- Closes the open side of an E-shaped core packet in a 1,500 VA, 60 Hz control transformer, so that the flux returns from the centre leg to both outer legs.
- Datum: the centre line of the E and the ends of its legs. The centre leg is 57.15 mm wide, each outer leg 28.575 mm, and the E is 171.45 mm wide over all. Its windows are 28.575 x 85.725 mm.
- The Es are punched in pairs, leg to leg, and leave the window metal over.
- 37 packets, laid in from alternate ends, fill a 95 mm stack.
- Clamping bolts pass 77.7 mm each side of the centre line and 20.6 mm beyond the leg ends. On one side an 8 mm spring pin round the bolt must press on every sheet; on the other is a 7.6 mm sleeve.
- Peak flux each way: 3.06 mWb at 60 Hz.
- Losses must stay low: the windings may rise only 55 K.
- 185,000 packets a year.

The packet carries alternating flux across the ends of three legs, so it is laminated: seven sheets of 0.35 mm M270-35A, 2.45 mm of steel in a 2.57 mm share of the stack. Seven at a time saves handling.

Each sheet is a plain strip of 171.45 x 28.575 mm. Two Es punched leg to leg leave slugs of one window's width and two windows' length, 2 x 85.725 = 171.45 mm. Those slugs are the Is, so they cost almost no extra steel.

The width also suits the flux. Each half carries what one outer leg carries, and is as wide: 0.00306 / (0.028575 x 37 x 0.00245) = 1.18 T.

Two 8 mm holes sit 8 mm from the ends and from the outer edge. There the flux cuts the corner on the inside, so they disturb it little, and 4 mm of steel is left for the punch. The spring pin fits the same hole size as the sleeve, so the sheet can go in either way round.

CAD program (OpenSCAD, mm):

```openscad
// I packet. The origin is the middle of the whole core: the leg ends lie at Z = 42.86, and Y runs through the stack.

$fn = 96;

TONGUE = 57.15;
STACK = 95;
LEG = TONGUE / 2;
WIDTH = 6 * LEG;
CORE_H = 5 * LEG;
PACKETS = 37;
PACKET = STACK / PACKETS;
BOLT_HOLE = 8;
BOLT_EDGE = 8;
BOLT_X = WIDTH / 2 - BOLT_EDGE;
BOLT_Z = CORE_H / 2 - BOLT_EDGE;

module packet() {
    rotate([90, 0, 0])
        linear_extrude(height = PACKET, center = true)
            difference() {
                translate([0, (CORE_H - LEG) / 2])
                    square([WIDTH, LEG], center = true);
                for (x = [-BOLT_X, BOLT_X])
                    translate([x, BOLT_Z])
                        circle(d = BOLT_HOLE);
            }
}

packet();
```
